In a greased spur gearbox, used three times in each robot vacuum, this gear takes the motor's motion from a brass pinion (module 0.5, 12 teeth, shifted by +0.3) at a centre distance of 14.0 mm and passes it to a nylon wheel (module 0.6, 52 teeth, shifted by -0.3) at 19.5 mm, with ratios of 44 to 12 and 52 to 13. It turns on a fixed 2 mm steel pin between a 3.6 mm round pad, which is the datum, and a cover 11.9 mm above it; the pinion spans 0.9 to 6.4 mm and the nylon wheel 6.6 to 11.0 mm. It runs at up to 1,910 rpm, sees 0.055 N m when a drive wheel jams, and must stay free when warm and damp; 300,000 a year.

Acetal runs well on a steel pin and against both brass and nylon, and takes up little water. At 300,000 a year the gear is moulded in one piece, with both sets of teeth.

The 44-tooth wheel is 3.6 mm wide and lies wholly within the brass pinion's width. Above it, the 13-tooth pinion is 5.9 mm long and covers the whole face of the nylon wheel. A jam puts 0.055 / 0.0039 = 14 N on its teeth, about 18 MPa at the root over 4.4 mm of contact.

The large wheel's teeth are thinned by 0.125 mm, to leave room for swelling. The bore is 2.15 mm. A 7 mm hub carries the gear on the pad; being wider than the pad, it leaves room for the gate's scar outside the running face. Each end has 0.2 mm of play. The wheel is recessed to a 2.2 mm web, so that it cools evenly and stays round.

The part in CadQuery (millimetres):

```python
"""First gear. Heights count from the outside of the case's floor: the pad's face, the datum, lies at z = 2.6."""

import math
import cadquery as cq

DRAFT = 0.5
WALL = 2
STAGES = [(0.5, 12, 44), (0.6, 13, 52), (0.8, 12, 44)]
SHIFT, BACKLASH = 0.3, 0.06  # profile shift of the pinions; thinning of each tooth
WHEEL_BACKLASH = 0.25  # thinning of the moulded wheels' teeth, in modules: room to swell when warm and damp
CASE_H = 14.5
PIN_D = 2
GEAR_END = 0.2
THRUST_TOP = WALL + 0.6


def polar(radius, angle):
    return radius * math.cos(math.radians(angle)), radius * math.sin(math.radians(angle))


def teeth(z, module, count, shift=0, driven=False):
    """Involute teeth of 20 degrees. A driver has a tooth toward +x, a driven wheel a gap toward -x."""
    pitch, pressure = module * count / 2, math.radians(20)
    base, tip, root = pitch * math.cos(pressure), pitch + module * (1 + shift), pitch - module * (1.25 - shift)
    involute = lambda angle: math.tan(angle) - angle
    thick = module * (math.pi / 2 + 2 * shift * math.tan(pressure)) - (WHEEL_BACKLASH * module if driven else BACKLASH)
    half = lambda r: math.degrees(thick / 2 / pitch + involute(pressure) - involute(math.acos(min(base / r, 1))))
    flank = [root, (max(base, root) + pitch) / 2, tip]
    step = 360 / count
    first = (180 + step / 2) * driven
    outline = cq.Workplane("XY", origin=(0, 0, z)).moveTo(*polar(root, first - half(root)))
    for k in range(count):
        middle = k * step + first
        rising, falling = ([polar(r, middle + way * half(r)) for r in flank] for way in (-1, 1))
        outline = outline.threePointArc(rising[1], rising[2]).lineTo(*falling[2]).threePointArc(falling[1], falling[0])
        if k < count - 1:
            outline = outline.lineTo(*polar(root, middle + step - half(root)))
    return outline.close()


def spur_wheel(stage, z0, z1, hub, web):
    """A driven wheel with its rim, and a web between two heights."""
    module, _, count = stage
    wheel = teeth(z0, module, count, -SHIFT, driven=True).extrude(z1 - z0)
    outer, inner = module * (count - 9) / 2, hub / 2
    for start, end in ((z0, web[0]), (z1, web[1])):
        if start != end:
            lean = abs(end - start) * math.tan(math.radians(DRAFT))
            pocket = (
                cq.Workplane("XZ")
                .polyline([(inner, start), (outer, start), (outer - lean, end), (inner + lean, end)])
                .close()
                .revolve(360, (0, 0), (0, 1))
            )
            wheel = wheel.cut(pocket)
    return wheel


wheel = spur_wheel(STAGES[0], 4.8, 8.4, 8, (6.2, 8.4))
pinion = teeth(8.4, *STAGES[1][:2], SHIFT).extrude(CASE_H - GEAR_END - 8.4)
boss = cq.Workplane("XY", origin=(0, 0, THRUST_TOP + GEAR_END)).circle(7 / 2).extrude(4.8 - THRUST_TOP - GEAR_END)
bore = cq.Workplane("XY").circle((PIN_D + 0.15) / 2).extrude(CASE_H)

result = wheel.union(pinion).union(boss).cut(bore)
```
